Beside each corner wheel module of a 70 t carrier, the frame's side is open so that a 450 mm wheel can be drawn out. A removable plate must close this opening and act as the frame's lower tie, with up to 370 kN along the body and no slip. From the module's axis and the floor, the opening runs 437.5 mm either way and from 100 to 580 mm high. Behind it stand two steel posts, from 277.5 to 437.5 mm either way and 100 to 430 mm high, their faces 20 mm behind the outer skin. An oval grille of 600 × 250 mm, centred 338 mm up, is let into the plate. Nothing may stand proud of the skin. Fitters remove it on the shop floor after years of rain and paint. Quantity: 48 a year.

The posts' setback allows 20 mm of plate. Laser-cut S690 of 872 × 478.5 mm leaves 1.5 mm to its neighbours.

Screws in clearance holes would slip before they carried the tie force, so the plate has four bored 60 mm holes for fitted pins, 357.5 mm either side of the axis at 255 and 365 mm height. Two pins at each end take 185 kN each, which is 193 MPa on the 16 mm of plate behind the pin heads. Recesses of 70.6 × 4 mm keep those heads flush.

The grille's oval leaves strips of 113 and 115 mm below and above it. Together they carry 370 kN at 81 MPa. But the pins pull between the strips, so the plate's ends bend: 185 kN on a lever of 127 mm puts about 380 MPa on the edges of the 136 mm of plate beside the grille, and S355 of this thickness yields at 345 MPa. So the plate is cut from S690, whose yield point of 690 MPa leaves a factor of 1.8. Too much welding heat softens this steel, so the grille is welded in only along the oval's straight edges, clear of the bent ends.

Paint and rust will hold the plate to its posts. Between the pins at each end is an 8 mm threaded hole for a jacking screw, which can also serve as a handle for about 45 kg with the grille.

CAD program (build123d, mm):

```python
"""Wheel skirt. The frame's bottom chord across a corner bay. It comes off with its grille, to grease the module or to draw out a wheel or its drive.
Drawn lying flat: x runs along the body from the module's axis, y is the height over the floor, and z points outward from the posts' faces."""

from build123d import *

DECK_Z = 800
SKIRT_Z = 100
PLATE = 25
BAND_H = 220
BAND_Z = DECK_Z - BAND_H
BAY = 450
FLOOR_FROM = BAY - PLATE / 2
GRILLE = (600, 250)
GRILLE_Z = 338
SKIRT_T = 20  # S690: beside the grille, S355 would yield
SKIRT_GAP = 1.5
POST_W = 160
POST_L = 330
POST_PINS = [(0, 65), (0, 175)]
SHEAR_PIN_D = 60
SHEAR_PIN_HEAD = (70, 4)
JACK_THREAD = 8
POST_Y = FLOOR_FROM - POST_W / 2


def level(z):
    return Plane.XY.offset(z)


def holes(face, spots, d, depth):
    add([face * Pos(x, y, -depth) * Solid.make_cylinder(d / 2, depth) for x, y in spots], mode=Mode.SUBTRACT)


def block(x0, x1, y0, y1, z0, z1, mode=Mode.ADD):
    with Locations((x0, y0, z0)):
        Box(x1 - x0, y1 - y0, z1 - z0, align=Align.MIN, mode=mode)


SKIRT_PINS = [(way * POST_Y, SKIRT_Z + POST_L - z) for way in (-1, 1) for _, z in POST_PINS]  # their heights are measured down from the posts' tops
PIN_SEAT = (SHEAR_PIN_HEAD[0] + 0.6, SHEAR_PIN_HEAD[1])


def jack_holes(pins):
    """Plugged, between the pins at each end; long screws in them push the plate off its posts, and serve as handles."""
    return [(way * POST_Y, (pins[0][1] + pins[1][1]) / 2) for way in (-1, 1)]


def pinned_plate(top, pins):
    block(SKIRT_GAP - FLOOR_FROM, FLOOR_FROM - SKIRT_GAP, SKIRT_Z, top, 0, SKIRT_T)
    holes(level(SKIRT_T), pins, SHEAR_PIN_D, SKIRT_T)
    holes(level(SKIRT_T), pins, *PIN_SEAT)
    holes(level(SKIRT_T), jack_holes(pins), JACK_THREAD, SKIRT_T)


with BuildPart() as skirt:
    pinned_plate(BAND_Z - SKIRT_GAP, SKIRT_PINS)
    with BuildSketch():
        with Locations((0, GRILLE_Z)):
            SlotOverall(*GRILLE)
    extrude(amount=SKIRT_T, mode=Mode.SUBTRACT)

result = skirt.part
```
